- A year's need is 200,000 dust covers for a bench rack of PCR tubes. Each lies loose, seals nothing and lifts off with 2 N or less.
- Heights are from the top of the rack's low rim, positions from the rack's centre.
- Rim: 142.8 × 103.3 mm outside, with a flat 1 mm wide on top. It continues 5.5 mm down, growing to 143 × 103.5 mm.
- Corner guards rise 8.5 mm above the rim, within 20.3 mm of each end of every side; 142.5 × 103.0 mm outside at their tops.
- Closed tube caps reach 21.5 mm up. Cap strips are 82 mm long across the width.
- Another rack stands on top: four L-shaped feet, 139.3 × 99.8 mm over their outsides, each arm flat for 6.3 mm, 5 N in all. It must not slide off.
- Highest point allowed: 34 mm.
- Tubes should show through.
- −80 °C freezer, ethanol and bleach wipes, autoclave at 121 °C, off the rack.

Weight alone keeps this cover on, so it needs a free fit and a definite stop. The skirt is 143.8 × 104.3 mm inside at its edge and clears rim and guards by 0.3 to 0.4 mm a side.

Ten inner ribs end 3 mm above the skirt's edge and land on the low rim between the guards. They also stiffen the 1.4 mm skirt. The ceiling then sits 24.6 mm above the rim, 3.1 mm over the caps, and 97 mm stays clear between the ribs for the strips.

On top, four L-shaped lugs 2 mm high surround the feet of the next rack with about 0.8 mm a side. The feet press close inside the skirt, where the top bends least.

Natural medical polypropylene stands the autoclave and shows the tubes through some haze. Injection moulding forms ribs and lugs in one shot without trimming. The skirt has 1.5° of draft on both faces, and the ribs run along the pull and thin towards the opening, so the core draws straight out.

CAD program (build123d, mm):

```python
"""Lid. Z = 0 is the skirt's edge, 3 mm below the top of the rack's low rim."""

from build123d import *

RIB_DRAFT = 0.5  # on the ribs
EDGE_RADIUS, ROOT_RADIUS, RIB_ROOT = 0.4, 0.6, 0.4
LENGTH = 143
WIDTH = 103.5
LID_WALL, LID_PLAY, LID_DRAFT = 1.4, 0.4, 1.5
LID_LENGTH, LID_WIDTH = (size + 2 * (LID_PLAY + LID_WALL) for size in (LENGTH, WIDTH))
LID_HEIGHT, LID_CORNER, LID_OVERLAP = 29, 4, 3
RIB_THICK, RIB_REACH, LONG_RIB_PITCH, SHORT_RIB_PITCH = 0.7, 3.5, 36, 48
LUG_LENGTH, LUG_HEIGHT, LUG_WALL, LUG_INSET = 11, 2, 1.3, 1.6
SPOT, SPOT_DEPTH = 6, 0.2  # plain, because the gate is on the skirt's edge and leaves no stub there


def lid_outline(inset=0):
    """Length, width and corner radius of the lid's edge, or of a line inside it."""
    return LID_LENGTH - 2 * inset, LID_WIDTH - 2 * inset, LID_CORNER - inset


def at_height(shapes, z):
    """Those of the edges or faces that lie level at z."""
    return shapes.filter_by(Plane.XY).filter_by_position(Axis.Z, z - 0.01, z + 0.01)


def upright(faces):
    """Those of the faces that run along the pull of the mould."""
    return faces.filter_by(Plane.XY, reverse=True)


ceiling = LID_HEIGHT - LID_WALL
with BuildPart() as lid:
    # Top and skirt
    with BuildSketch():
        RectangleRounded(*lid_outline())
    extrude(amount=LID_HEIGHT, taper=LID_DRAFT)
    with BuildSketch():
        RectangleRounded(*lid_outline(LID_WALL))
    extrude(amount=ceiling, taper=LID_DRAFT, mode=Mode.SUBTRACT)
    for z, radius in ((ceiling, ROOT_RADIUS), (LID_HEIGHT, EDGE_RADIUS)):
        fillet(at_height(lid.edges(), z), radius)

    # Ribs: three on each long wall, two on each short wall
    with BuildPart(mode=Mode.PRIVATE) as rib:
        Box(RIB_THICK, RIB_REACH, ceiling - LID_OVERLAP, align=(Align.CENTER, Align.CENTER, Align.MIN))
        draft(upright(rib.faces()), -Plane.XY, RIB_DRAFT)
    length, width, _ = lid_outline(LID_WALL + RIB_REACH / 2)
    for grid, turn in (((LONG_RIB_PITCH, width, 3, 2), 0), ((length, SHORT_RIB_PITCH, 2, 2), 90)):
        with Locations((0, 0, LID_OVERLAP)), GridLocations(*grid):
            add(rib.part, rotation=(0, 0, turn))
        roots = lid.edges(Select.NEW)
        fillet(roots - at_height(roots, LID_OVERLAP), RIB_ROOT)

    # Corner lugs, which go round the feet of a rack above
    with BuildSketch(Plane.XY.offset(LID_HEIGHT)):
        RectangleRounded(*lid_outline(LUG_INSET))
        RectangleRounded(*lid_outline(LUG_INSET + LUG_WALL), mode=Mode.SUBTRACT)
        Rectangle(LID_LENGTH - 2 * LUG_LENGTH, LID_WIDTH, mode=Mode.SUBTRACT)
        Rectangle(LID_LENGTH, LID_WIDTH - 2 * LUG_LENGTH, mode=Mode.SUBTRACT)
    extrude(amount=LUG_HEIGHT)
    draft(upright(lid.faces(Select.LAST)), Plane.XY.offset(LID_HEIGHT), LID_DRAFT)
    top = at_height(lid.faces(), LID_HEIGHT)[0]
    fillet(top.inner_wires().edges(), RIB_ROOT)

    # Shallow spot in the middle of the top
    with Locations((0, 0, LID_HEIGHT - SPOT_DEPTH / 2)):
        Cone(SPOT / 2 - 3 * SPOT_DEPTH, SPOT / 2, SPOT_DEPTH, mode=Mode.SUBTRACT)

result = lid.part
```
